A robot vacuum's roller sits in a frame that swings as it follows the floor. Air leaves the frame by an ABS duct and crosses to a soft rubber lip fixed to the chassis. This part gives the lip a face to slide on.

Origin at the frame's pivot, which lies 24 mm above the floor; x runs rearward.

- The frame swings 6.5 degrees up and 3 degrees down from rest.
- Duct end: radius 69.6 mm about the pivot above pivot height, upright below it. Its opening is 56 mm wide, from z = −2 to 17.
- The lip is pressed 0.3 mm at rest. It touches out to y = ±35, and from z = −7.5 to 28.5. It must never run off the face.
- Constant light rubbing, with grit and hair in the air.
- Stay clear of the floor at full drop.
- 60,000 a year.

If the face were flat, the gap to the lip would change as the frame swings. I curve it about the pivot, at a radius of 70.8 mm, so the upper part slides past the lip without moving toward it. Below pivot height it runs straight down, like the duct's end. There the gap does change: at the lip's lower edge the face moves 1.3 mm toward the lip at full lift, and 0.3 mm away at full drop. The soft lip has to follow, and at full drop its press is used up, so it only just touches. Moulding tolerances can then open a gap, so the lip's lower edge must move 0.3 mm toward the face, without growing longer. Pressed 0.6 mm at rest, it keeps 0.3 mm at full drop and gives way by 1.9 mm at full lift.

The height follows from the swing. At full lift the lower edge rises from z = −17 to −8.9, still below the lip's −7.5. At full drop the upper edge sinks from 32.5 to 29.2, still above 28.5. The width of 75 mm leaves 2.5 mm beyond the lip on each side.

The piece is a shell 1.2 mm thick with a 56 × 19 mm window that matches the duct. It is moulded in ABS, so it bonds well to the ABS duct, and it comes straight off a curved core. Moulding it apart from the frame keeps the sliding face free of parting lines. The gate sits on the lower edge.

CAD program (OpenSCAD, mm):

```openscad
// Duct mouth. The face that slides on the rubber lip as the frame floats.
// The program's origin lies on the floor, 44 mm behind the frame's pivot.

$fn = 96;

FRAME_PIVOT = [-44, 24];
MOUTH_R = 70.8;  // curved about the pivot
MOUTH_T = 1.2;
MOUTH_Y = 37.5;
MOUTH_Z = [7, 56.5];
DUCT_Y = 28;
DUCT_Z = [22, 41];

module rect(x0, x1, y0, y1, r = 0) {
    offset(r = r)
        translate([x0 + r, y0 + r])
            square([x1 - x0 - 2 * r, y1 - y0 - 2 * r]);
}

// sketch in x and z, heights along -y
module across(h) {
    rotate([90, 0, 0])
        linear_extrude(height = h, center = true)
            children();
}

// sketch in y and z, heights along +x
module along(x0, x1) {
    translate([x0, 0, 0])
        rotate([90, 0, 90])
            linear_extrude(height = x1 - x0)
                children();
}

// All that lies ahead of a face that is curved about the frame's pivot above it, and upright below.
module ahead_of_mouth(r) {
    px = FRAME_PIVOT[0];
    pz = FRAME_PIVOT[1];
    hull() {
        intersection() {
            translate(FRAME_PIVOT) circle(r = r, $fn = 360);
            rect(-10, 60, pz, 70);
        }
        rect(-10, px + r, 0, pz);
    }
}

intersection() {
    along(10, 40)
        difference() {
            rect(-MOUTH_Y, MOUTH_Y, MOUTH_Z[0], MOUTH_Z[1], 2);
            rect(-DUCT_Y, DUCT_Y, DUCT_Z[0], DUCT_Z[1], 0.5);
        }
    across(160)
        difference() {
            ahead_of_mouth(MOUTH_R);
            ahead_of_mouth(MOUTH_R - MOUTH_T);
        }
}
```
